- Carries the front idler axle of a rubber track, and slides fore and aft to tension it.
- Datum: the axle's axis and the track's middle plane.
- Two ball bearings, 20 × 47 × 14 mm, hold the axle; their outer faces are 93 mm apart. The axle has a 25 mm collar between them.
- The beam's two cheeks are 3 mm thick with 87 mm between them. Each has a horizontal slot 56.5 mm wide, in which the part slides 50 mm.
- An M12 stud pushes from the rear, on the middle plane and square to the axle. Its lock nut is 18 mm across flats.
- Load: 5.2 kN rearward in reverse at full torque, with both track runs pulling 2.6 kN. The wheels also push sideways on slopes.
- Room: 45 mm radius round the axis between the cheeks.
- Mud and water; 600 a year.

Bearings, slides and side stops all share one axis, so this is a turned part. Thick C45 tube saves boring out the middle.

The ends are turned to 56 mm and run in the 56.5 mm slots. Between the cheeks the body grows to 68 mm. Its shoulders, 0.5 mm from each cheek, take the wheels' side load without a separate guide plate.

Each end has a 47 mm press seat, 14 mm deep. Behind it the bore narrows to 40 mm, which stops the outer ring and lets the axle's collar pass.

For the stud I mill a flat 22 mm wide at 32.5 mm from the axis, enough for the lock nut's corners. The wall there is 12.5 mm, all of it tapped M12. Under 5.2 kN the thread shears at roughly 5200 / (π × 12 × 12.5 / 2) = 22 MPa, so the wall needs no added boss.

The model, in FreeCAD:

```python
"""Idler housing."""

import FreeCAD as App
import Part
from FreeCAD import Vector

SEAT = 0.01
PLATE_OUT = 523.5
POST_H = 55
TRACK_X = 625
BEAM_T = 3
BEAM_HALF = TRACK_X - PLATE_OUT - POST_H
BEAM_IN = BEAM_HALF - BEAM_T
WHEEL_BEARING = (20, 47, 14)
BEARING_SHOULDER = 40
IDLER_BODY = 68
IDLER_GUIDE = 56
STUD_FLAT, STUD_FLAT_W = 32.5, 22  # seat of the stud's lock nut on the idler housing


def half_section(profile):
    """An (r, z) profile, ready to be revolved about z."""
    points = [Vector(r, 0, z) for r, z in profile]
    return Part.Face(Part.makePolygon(points + points[:1]))


def both_ways(half):
    """A profile that is the same on both sides of z = 0, from its upper half."""
    return [*half, *((r, -z) for r, z in reversed(half))]


def bearing_bores(half):
    """Upper half of a bore with a 6204 seat at each end, from the mouth inward."""
    seat = (WHEEL_BEARING[1] - SEAT) / 2
    return [(seat + 0.5, half), (seat, half - 0.5), (seat, half - WHEEL_BEARING[2]), (BEARING_SHOULDER / 2, half - WHEEL_BEARING[2])]


guide, body = IDLER_GUIDE / 2, IDLER_BODY / 2
profile = both_ways([
    (body, BEAM_IN - 1.5),
    (body - 1, BEAM_IN - 0.5),
    (guide, BEAM_IN - 0.5),
    (guide, BEAM_HALF - 0.5),
    (guide - 0.5, BEAM_HALF),
    *bearing_bores(BEAM_HALF),
])
housing = half_section(profile).revolve(Vector(0, 0, 0), Vector(0, 0, 1), 360)

flat = Part.makeBox(body, IDLER_BODY, STUD_FLAT_W, Vector(STUD_FLAT, -IDLER_BODY / 2, -STUD_FLAT_W / 2))
stud = Part.makeCylinder(6, STUD_FLAT, Vector(0, 0, 0), Vector(1, 0, 0))  # M12 for the tension stud
housing = housing.cut(flat).cut(stud)

result = housing
Part.show(result)
```
